A lift rope ends at an eye bolt, and this part carries that bolt on the back of the carriage. All heights are from the carriage's centre, all depths from the rear face of its vertical plate.

- Eye bolt M8, upright, at mid-width and 56 mm deep. Its collar rests at -62 mm. A ring load cell, 25 mm across and 11 mm high, hangs on the bolt under your part.
- The plate offers two M6 threads at -50 mm, 28 mm each side of the middle. A 10 mm screw head stands on it at -55 mm, in the middle.
- A proximity switch, 30 mm to one side of the middle, has its face 72 mm deep. It must sense your part from no more than 3 mm away as it passes.

The rope pulls upward with 1,600 N at most. One per machine, 100 a year.

An angle does all of this, so I saw 80 mm from a 70 x 50 x 8 profile in 6061-T6 and only drill it. At 100 a year that beats milling a block.

The 70 mm leg lies level and carries the bolt in a 9 mm hole. Its free edge passes the switch at 2 mm, and 80 mm of length covers the switch at 30 mm off the middle.

The pull tips the lug about the top of its upright leg: 1,600 N x 56 mm = 90 N m. The screw holes are 20 mm up that 50 mm leg, so the screws work on a 30 mm lever and take about 1.5 kN each. The weakest section is at their height, where the holes leave 58 mm of width. That gives 144 MPa at peak pull, well under yield.

A 13 mm hole clears the screw head on the plate.

The model, in build123d:

```python
"""Rope lug. Modelled with y from the plate's rear face and z from the lug's underside, which lies 70 mm below the carriage's centre."""

import math
from build123d import *

CLEAR = {3: 3.4, 4: 4.5, 5: 5.5, 6: 6.6, 8: 9.0, 10: 11.0, 12: 13.0}


def grid(us, vs):
    return [(u, v) for u in us for v in vs]


def both(size):
    return (-size, size)


ROPE_Y = 33
SLIDER_D = 46
BOX_REAR = -SLIDER_D / 2
CENTRE_SCREWS = both(55)
ROPE_LUG, ROPE_LUG_T, ROPE_LUG_L, ROPE_LUG_Z, ROPE_LUG_SCREWS = (70, 50), 8, 80, -70, grid(both(28), [-50])  # low, so that the rope's eye stays below the winch at the top of the lift
PLANES = {"X": (Plane.YZ, 1), "Y": (Plane.XZ, -1), "Z": (Plane.XY, 1)}  # sketched in (y, z), (x, z) and (x, y)
CUT = Mode.SUBTRACT


def outline(corners):
    """A closed sketch through corners (u, v) or (u, v, radius)."""
    spots, turns = [Vector(*c[:2]) for c in corners], []
    for k, (spot, corner) in enumerate(zip(spots, corners)):
        back, on = (spots[k - 1] - spot).normalized(), (spots[(k + 1) % len(spots)] - spot).normalized()
        radius, half = corner[2] if len(corner) > 2 else 0, math.radians(back.get_angle(on)) / 2
        reach = radius / math.tan(half)
        turns.append((spot + back * reach, spot + (back + on).normalized() * (radius / math.sin(half) - radius), spot + on * reach) if radius else (spot, spot))
    with BuildSketch() as sketch:
        with BuildLine():
            for before, turn in zip(turns[-1:] + turns, turns):
                if (turn[0] - before[-1]).length > 1e-6:
                    Line(before[-1], turn[0])
                if len(turn) == 3:
                    ThreePointArc(*turn)
        make_face()
    return sketch.sketch


def discs(diameter, spots=((0, 0),)):
    with BuildSketch() as sketch:
        with Locations(*spots):
            Circle(diameter / 2)
    return sketch.sketch


def pad(sketch, axis, start, end, mode=Mode.ADD):
    """Extrudes a sketch along an axis, between two coordinates."""
    plane, sign = PLANES[axis]
    extrude(plane.offset(sign * min(start, end)) * sketch, amount=abs(end - start), dir=plane.z_dir * sign, mode=mode)


def holes(diameter, spots, axis, start, end):
    pad(discs(diameter, spots), axis, start, end, CUT)


t, (reach, leg) = ROPE_LUG_T, ROPE_LUG
with BuildPart() as part:
    pad(outline([(0, 0), (0, leg), (t, leg), (t, t), (reach, t), (reach, 0)]), "X", -ROPE_LUG_L / 2, ROPE_LUG_L / 2)
    holes(CLEAR[6], [(x, z - ROPE_LUG_Z) for x, z in ROPE_LUG_SCREWS], "Y", 0, t)
    holes(13, [(0, CENTRE_SCREWS[0] - ROPE_LUG_Z)], "Y", 0, t)
    holes(CLEAR[8], [(0, ROPE_Y - BOX_REAR)], "Z", 0, t)

result = part.part
```
